The hollow output shaft of a pneumatic swivel drive is turned by two racks, drives a tool flange above and an air rotor below. Datum: shaft axis z, racks centred on z = 0.

- Racks: module 0.7, 20°, pitch lines 8.75 mm from the axis, faces 18.6 mm high, 491 N each.
- Lower bearing: 15 × 28 × 7, lower face z −20.6, with a 15 × 1 retaining ring beneath.
- Flange: bore 15.4, z 13.8 to 23, with 3 mm cross pins at z 17, at 90° and 270°.
- Inside: four 2.5 mm tubes on a 4.4 mm radius, and a flat cable.
- Rotor: pockets 4.2 mm wide at 45° and 3.2 mm at 225°, from z −23.15 down to −25.95. It must fit one way round only.
- Torque 8.6 N m; a hanging tool pulls with 49 N.
- 1,200 a year.

The tubes set the bore: they reach a radius of 5.65 mm, so it is 11.5 mm with 0.1 mm to spare all round. The racks' pitch lines set the pinion at 25 teeth. That leaves 2.1 mm of steel under the tooth roots, and the root stress is 491 / (18.6 × 0.7 × 0.34) = 111 MPa.

I choose 42CrMo4, turned and drilled, milled at the lower end to leave the dogs, hobbed, induction hardened on the teeth, then ground on both ends. Nothing else on the shaft is wider than the tooth roots, so the hob runs right through.

The teeth run from z −13.6 to 13.8, past the racks on both sides, and their ends serve as shoulders for bearing and flange. The upper stub is 0.04 mm larger than the flange's bore, for a press fit. At the grinding relief beside it, 8.6 N m gives about 20 MPa in torsion.

Below the retaining ring's groove, two dogs, 4 and 3 mm wide, drive the rotor. Being unequal, they enter only one way round. Between the dogs the bore widens to 12.1 mm, with a taper above, to guide the tubes in.

The part in CadQuery (millimetres):

```python
"""Flange shaft."""

import cadquery as cq
from math import acos, cos, degrees, pi, radians, sin, tan

MODULE, TEETH, PRESSURE_ANGLE, BACKLASH = 0.7, 25, 20, 0.04
PITCH_R, TOOTH_PITCH = MODULE * TEETH / 2, pi * MODULE
KEY_TIGHT_D = 2.97
FOOT_BEARING = (15, 28, 7)
FOOT_Z = -20.6
LEAD = 0.3  # chamfer at the mouth of a fit
FLANGE_Z = 23
HUB_Z = 13.8
PINION_Z = (FOOT_Z + FOOT_BEARING[2], HUB_Z)  # the teeth reach past the racks' on both sides, and their ends are the shoulders for bearing and flange
CLIP_GROOVE_D = 14.3
CLIP_GROOVE_W = 1.1
CLIP_EDGE = 1.1
FLANGE_BORE, FLANGE_TIGHT, SHAFT_Z, SHAFT_BORE = 15.4, 0.04, (FOOT_Z - CLIP_GROOVE_W - CLIP_EDGE, FLANGE_Z - 0.1), 11.5
CROSS_PIN_Z = 17
JOURNAL_TIGHT = 0.01  # with js5, between k5 and m5 in the bearings
JOURNAL_D = FOOT_BEARING[0] + JOURNAL_TIGHT
STUB_D = FLANGE_BORE + FLANGE_TIGHT
RELIEF, RELIEF_W = 0.2, 0.8  # run-outs for the grinding wheel
DOG_D, DOG_H, DOG_ANGLE, DOGS = 14.4, 2.7, 45, [(1, 4), (-1, 3)]  # side and width: unequal, so that the rotor goes on one way only


def polar(r, angle):
    return r * cos(radians(angle)), r * sin(radians(angle))


def half_section(outline):
    """The half section of a round piece from its (diameter, z) corners."""
    return cq.Workplane("XZ").polyline([(d / 2, z) for d, z in outline]).close()


def point_length(d):
    return d / 2 / tan(radians(59))


def groove(outside, d, middle, width):
    return [(outside, middle - width / 2), (d, middle - width / 2), (d, middle + width / 2), (outside, middle + width / 2)]


def pinion_section(z):
    """Involute teeth, the first on +x."""
    base, root, tip = PITCH_R * cos(radians(PRESSURE_ANGLE)), PITCH_R - 1.25 * MODULE, PITCH_R + MODULE

    def involute(r):
        angle = acos(base / r)
        return tan(angle) - angle

    radii = [base + (tip - base) * k / 5 for k in range(6)]
    flank = [(r, degrees((TOOTH_PITCH / 2 - BACKLASH) / 2 / PITCH_R + involute(PITCH_R) - involute(r))) for r in radii]
    step, foot = 360 / TEETH, flank[0][1]
    section = cq.Workplane("XY", origin=(0, 0, z)).moveTo(*polar(root, -foot))
    for k in range(TEETH):
        a = k * step
        rising = [polar(r, a - half) for r, half in flank]
        falling = [polar(r, a + half) for r, half in reversed(flank)]
        section = (
            section.lineTo(*rising[0])
            .spline(rising[1:], includeCurrent=True)
            .threePointArc(polar(tip, a), falling[0])
            .spline(falling[1:], includeCurrent=True)
            .lineTo(*polar(root, a + foot))
            .threePointArc(polar(root, a + step / 2), polar(root, a + step - foot))
        )
    return section.close()


DOG_Z = SHAFT_Z[0] - DOG_H

(end, top), (low, high) = SHAFT_Z, PINION_Z
body = half_section([
    (0, end), (DOG_D, end), (JOURNAL_D, end + LEAD), *groove(JOURNAL_D, CLIP_GROOVE_D, FOOT_Z - CLIP_GROOVE_W / 2, CLIP_GROOVE_W),
    *groove(JOURNAL_D, JOURNAL_D - 2 * RELIEF, low - RELIEF_W / 2, RELIEF_W)[:3],
    *groove(STUB_D, STUB_D - 2 * RELIEF, high + RELIEF_W / 2, RELIEF_W)[1:], (STUB_D, top - LEAD), (STUB_D - 2 * LEAD, top), (0, top),
]).revolve(360, (0, 0, 0), (0, 1, 0))

pinion = pinion_section(low).extrude(high - low)

bars = cq.Workplane("XY", origin=(0, 0, DOG_Z))
for side, width in DOGS:
    bars = bars.union(
        cq.Workplane("XY", origin=(0, 0, DOG_Z)).center(side * DOG_D / 2, 0).rect(DOG_D, width).extrude(DOG_H)
    )
dogs = (
    cq.Workplane("XY", origin=(0, 0, DOG_Z))
    .circle(DOG_D / 2)
    .extrude(DOG_H)
    .intersect(bars.rotate((0, 0, 0), (0, 0, 1), DOG_ANGLE))
)

mouth_d = SHAFT_BORE + 2 * LEAD
mouth_z = DOG_Z + DOG_H + LEAD
bore = half_section([
    (0, DOG_Z), (mouth_d, DOG_Z), (mouth_d, mouth_z),  # lead-in for the air tubes
    (SHAFT_BORE, mouth_z + point_length(2 * LEAD)), (SHAFT_BORE, top - LEAD), (mouth_d, top), (0, top),
]).revolve(360, (0, 0, 0), (0, 1, 0))

cross_pin_holes = cq.Workplane("XZ").center(0, CROSS_PIN_Z).circle(KEY_TIGHT_D / 2).extrude(STUB_D, both=True)

result = body.union(pinion).union(dogs).cut(bore).cut(cross_pin_holes)
```
